Seeds are held on a turning aluminium drum by vacuum and released by blow air. A flat plastic valve plate lies against the drum's end. Between the ring of air ducts and the shaft the drum is hollow, and this part closes it.

- Seat in the drum: 134 mm in diameter, 12 mm deep from the end face, with a 0.5 mm lead-in at its mouth and a 1 mm shoulder at the bottom.
- Shaft: 19.96 mm in diameter; this end of the drum rests on it through this part. It is drawn out by hand to change the drum.
- The valve plate has two open grooves, 10 mm wide, that run outward from 40 mm radius to the ducts at 76 mm. One carries vacuum and the other blow air, and they must not leak into each other.
- The valve plate must bear on the drum's duct ring, not here.
- 20 rpm, dusty. 60 a year.

The disc is the missing wall of two grooves, so its face must lie close to the valve plate without carrying it. I set it 0.05 mm under the drum's face. The duct ring takes the load, and the gap is too thin to pass much air between the grooves.

Depth comes from the seat: the disc is 11.95 mm thick and is pressed home on the shoulder. At 134.08 mm in diameter it is 0.08 mm tight, so it turns with the drum and seals at its rim.

The rim stays sharp on the valve side. The seat's lead-in already leaves a fine ring channel between the two grooves, and a chamfer there would widen it. The back edge has the lead-in for pressing. The 20 mm bore centres this end of the drum on the shaft, and its 0.04 mm of play lets the shaft slide out.

It is turned from 6061-T6, the drum's metal, so the fit stays the same in the heat. The face is hard anodised, because the plastic plate may bed in until it touches.

The part in FreeCAD (millimetres):

```python
"""Valve hub."""

import FreeCAD as App
import Part
from FreeCAD import Vector

BORE = 20
DRUM_SEAT = 134
HUB_UNDER = 0.05  # the valve hub under the drum's face: 0.01 to 0.09 once it is pressed home


def turned(profile):
    """Revolves (radius, height) points about the Z axis."""
    points = [Vector(x, 0, z) for x, z in profile]
    half = Part.Face(Part.makePolygon(points + points[:1]))
    return half.revolve(Vector(0, 0, 0), Vector(0, 0, 1), 360)


def make_valve_hub():
    """Its face closes the valve plate's straight grooves, and keeps vacuum from blow air; the plate bears on the ring of ducts."""
    r, b = DRUM_SEAT / 2 + 0.04, BORE / 2
    return turned([(b + 0.5, HUB_UNDER), (r, HUB_UNDER), (r, 11), (r - 0.4, 12), (b + 1, 12), (b, 11), (b, HUB_UNDER + 0.5)])


result = make_valve_hub()
Part.show(result)
```
